- Cross frame of an underwater ROV: ties the side plates and carries the camera head, vertical thruster, a foam block and two lamps.
- Datum: the frame's rear face, centreline, ground. Places are (across, height) in mm, across positive to port.
- Side plates: inner faces 270 apart, tops at 230. Screws enter 6 ahead of the datum at heights 72, 143 and 222.
- Two 75 mm floats pass through at (±93, 180).
- Behind: thruster screws at (0, 98), (0, 112) and, M3, (±6, 190); foam screws at (±45, 178). Thrust 25 N, 47 behind.
- Ahead: camera arms, screws at (±44.5, 86) and (±44.5, 116). The head weighs 12 N, 91 ahead.
- Lamp feet at height 204, screws at ±27.5 and ±42.5.
- Stern thrusters at (±88, 99) blow through it. The camera's 5 mm lead passes at (28, 128).
- Keep clear below height 50.
- Other screws are 3.5 mm, thread-forming.
- Fresh and sea water. 60 a year.

Everything here meets one flat web, so I rout it from 12 mm HDPE sheet. It does not corrode and holds thread-forming screws in its edges: a 2.6 mm pilot leaves 4.7 mm of wall on each side. A jig places the edge holes.

The float holes are 75.5 mm, 0.25 clear all round. They leave only 4.25 mm at the outer edges, where the side plates back them. Under each float a 68 × 54 mm window with 16 mm corners lets most of the stern jet through; 8 mm of web stays between window and float hole.

The top dips to 204 between the floats to seat the lamp feet. The lower edge stops at 60, above the space to be kept clear. The camera head's moment is 12 N × 91 mm = 1.1 N m, or 36 N on screws 30 mm apart, shared by two. Thruster and foam screws are countersunk in the front face.

The model, in CadQuery:

```python
"""Front frame. It lies on its rear face: x runs to port, y up from the ground, z forward. Y and Z in the names and comments are the vehicle's: across and up."""

import cadquery as cq

PLATE_T, SHEET_T = 10, 12  # side plates and light members; cross frames
INSIDE = 135  # centre line to a side plate's inner face
HEIGHT = 230
WINDOW_R = 8
FRONT_SCREWS_Z = [222, 143, 72]
FRAME_FOOT = 60
NOTCH_Z, NOTCH_Y, HORN_Y = 204, 52, 68  # the dip between the floats
FRONT_WAY, CAMERA_WAY = (88, 107, 68, 54), (28, 128, 14)  # for the jets and the leads: y, z, width, height; y, z, diameter
SCREW_HEAD = 7
SCREW_CLEAR = 3.9
PILOT_D, PILOT_DEPTH, SHORT_PILOT = 2.6, 22, 16
FLOAT_D = 75
FLOAT_Y = 93
FLOAT_Z = 180
DECK_SCREW = (45, 178)
CLEAR = {2: 2.4, 2.5: 2.9, 3: 3.4, 4: 4.5, 5: 5.5, 6: 6.6}
FOOT_Z, FOOT_SCREWS = 40, 12
SADDLE_SCREWS = 14
VERTICAL_Z = 150
VERTICAL_SADDLE = -45
ARM_Y = 39.5
ARM_SCREWS_Z = (86, 116)
BRACKET_SCREWS = 15
UPPER_LAMP_Y = 35
SIDES = (-1, 1)  # starboard, port


def pair(middle, apart):
    return [middle + s * apart / 2 for s in SIDES]


def edge_pilots(spots):
    """Pilot holes for the side plates' screws, in both ends of a cross member."""
    port = cq.Workplane("YZ", origin=(INSIDE, 0, 0)).pushPoints(spots).circle(PILOT_D / 2).extrude(-PILOT_DEPTH)
    return port.mirror("YZ", union=True)


def mirrored(half):
    return [*half, *[(-y, z) for y, z in reversed(half)]]


SUNK = {3: 6.72, 4: 8.96}  # ISO 10642 head diameters
FRAME_TOP = [(INSIDE, HEIGHT), (HORN_Y, HEIGHT), (NOTCH_Y, NOTCH_Z)]

web = (
    cq.Workplane("XY")
    .polyline(mirrored([(INSIDE, FRAME_FOOT), *FRAME_TOP]))
    .close()
    .extrude(SHEET_T)
    .edges("|Z")
    .edges(cq.selectors.BoxSelector((1 - INSIDE, 0, -1), (INSIDE - 1, HEIGHT + 1, SHEET_T + 1)))
    .fillet(WINDOW_R)
)
floats = (
    cq.Workplane("XY")
    .pushPoints([(s * FLOAT_Y, FLOAT_Z) for s in SIDES])
    .circle(FLOAT_D / 2 + 0.25)
    .extrude(SHEET_T)
)
jet_ways = (
    cq.Workplane("XY")
    .pushPoints([(s * FRONT_WAY[0], FRONT_WAY[1]) for s in SIDES])
    .rect(*FRONT_WAY[2:])
    .extrude(SHEET_T)
    .edges("|Z")
    .fillet(2 * WINDOW_R)
)
camera_way = cq.Workplane("XY").moveTo(*CAMERA_WAY[:2]).circle(CAMERA_WAY[2] / 2).extrude(SHEET_T)
lamp_pilots = (
    cq.Workplane("XZ", origin=(0, NOTCH_Z, SHEET_T / 2))
    .pushPoints([(y, 0) for s in SIDES for y in pair(s * UPPER_LAMP_Y, BRACKET_SCREWS)])
    .circle(PILOT_D / 2)
    .extrude(SHORT_PILOT)
)

front = (
    web.cut(floats)
    .cut(jet_ways)
    .cut(camera_way)
    .faces(">Z")
    .workplane(origin=(0, 0, 0))
    .pushPoints([(s * DECK_SCREW[0], DECK_SCREW[1]) for s in SIDES] + [(0, z) for z in pair(VERTICAL_Z + VERTICAL_SADDLE, SADDLE_SCREWS)])
    .cskHole(SCREW_CLEAR, SCREW_HEAD, 90)
    .pushPoints([(y, VERTICAL_Z + FOOT_Z) for y in pair(0, FOOT_SCREWS)])
    .cskHole(CLEAR[3], SUNK[3], 90)
    .pushPoints([(s * (ARM_Y + PLATE_T / 2), z) for s in SIDES for z in ARM_SCREWS_Z])
    .hole(SCREW_CLEAR)
    .cut(lamp_pilots)
    .cut(edge_pilots([(z, SHEET_T / 2) for z in FRONT_SCREWS_Z]))
)

result = front
```
